- Joins a gear motor's shaft to a lead screw inside an actuator.
- Both shafts are 8 mm, each with a flat 1 mm deep. Datum: the thrust washer that the coupling's lower face runs on.
- The screw's end reaches 12 mm above the datum. Its flat runs from 3 to 9 mm and is closed at both ends. The motor's shaft comes down to 14 mm, and the motor's boss ends at 27.5 mm.
- The housing's bore is 18 mm. Holes of 6 mm in its side give a key access at 6 and 20 mm above the datum.
- Torque: 1.8 N m lasting, 3.6 N m peak, both ways. The lower face also holds the screw up when the actuator pulls, with 3 kN at peak.
- Greased, enclosed. Quantity: 40 a year.

The 18 mm housing leaves no room for a clamping coupling, so this is a plain sleeve with a set screw on each flat. It is 16 mm outside, 1 mm clear all round, and 26 mm long, which leaves 1.5 mm under the motor's boss.

The M4 threads sit at 6 and 20 mm, opposite the access holes. With 4 mm of wall, a 4 mm set screw stays below the surface. At 3.6 N m a flat pushes on the edge of the screw's tip, about 1.25 mm off centre, with some 2.9 kN. That load reverses on a short thread, so the sleeve is C45 steel, and the set screws have a nylon patch against working loose.

The pull reaches the sleeve through the lower set screw alone. Tightened with 2 N m, that presses with some 2.5 kN, and greased steel with a friction of 0.15 on both sides of the shaft then holds only about 0.75 kN. So at 3 kN the lead screw slips 1 mm, until the upper end of its flat catches on the set screw. That shears the set screw's 3.1 mm core with some 390 MPa, which its hardened steel bears. The thrust bearing then has 1 mm of play, and a coupling that is set again slips again.

So as drawn, the sleeve doesn't hold the screw up without a slip. The lower thread must move from 6 to 7 mm, where the upper end of the flat bears on the set screw from the start. The key still reaches it through the 6 mm hole, but the set screw has to be started in its thread before the sleeve goes into the housing.

It is turned and reamed 8 mm, which keeps the shafts in line. The lower end is faced square because it runs on the thrust washer. Blackening is enough in grease.

The part in CadQuery (millimetres):

```python
"""Strut coupling."""

import cadquery as cq

LEAD_IN = 0.5

STRUT_SHAFT_D = 8
STRUT_COUPLING_D, STRUT_COUPLING_L, STRUT_SET_SCREWS = 16, 26, (6, 20)
SET_SCREW_D = 4

coupling = (
    cq.Workplane("XY")
    .circle(STRUT_COUPLING_D / 2)
    .circle(STRUT_SHAFT_D / 2)
    .extrude(STRUT_COUPLING_L)
    # The lead-in of the bore, at the top only
    .faces(">Z")
    .edges(cq.selectors.RadiusNthSelector(0))
    .chamfer(LEAD_IN)
)

# Set screws from +x into the bore; threads are plain, at their major diameter
set_screws = (
    cq.Workplane("YZ")
    .pushPoints([(0, z) for z in STRUT_SET_SCREWS])
    .circle(SET_SCREW_D / 2)
    .extrude(STRUT_COUPLING_D)
)

result = coupling.cut(set_screws)
```
